Design the head of a small bell hammer for a time recorder. It is thrown once for each entry, and should give a clear note without marking the bell.

- It sits on the straight end of a 3 mm steel wire, which springs and carries it.
- The bell is a 55 mm brass gong. The hammer falls on the outside of its rim with its side, not its end.
- At rest the wire's axis stands about 5.5 mm from the rim. The hammer must then be clear of the bell, by about half a millimetre, so that it does not damp the note.
- It must not work loose in 1.6 million blows.
- 300 are needed a year.

The resting gap fixes the diameter: a 10 mm cylinder has its side 5 mm from the wire's axis, which leaves about 0.5 of the 5.5. Being round, it strikes alike however it is turned on the wire.

Brass is no harder than the gong, so neither is dented badly, and it is heavy for its size. At 18 mm long the head weighs about 11 g (1,414 mm³ less hole and chamfers, at 8.5 g/cm³).

The wire enters a blind hole 10 mm deep, drilled 0.03 mm under its size for a press fit. The hole is more than three wire diameters long, to resist the rocking of each blow. Chamfers of 1.5 mm keep a sharp end off the bell if the wire stands slightly askew. The head is turned complete from bar.

CAD program (CadQuery, mm):

```python
"""Hammer."""

import cadquery as cq

TIGHT = 0.03

result = (
    cq.Workplane("XY")
    .circle(10 / 2)
    .extrude(18)
    .edges("%CIRCLE")
    .chamfer(1.5)
    .faces("<Z")
    .workplane()
    .hole(3 - TIGHT, 10)
)
```
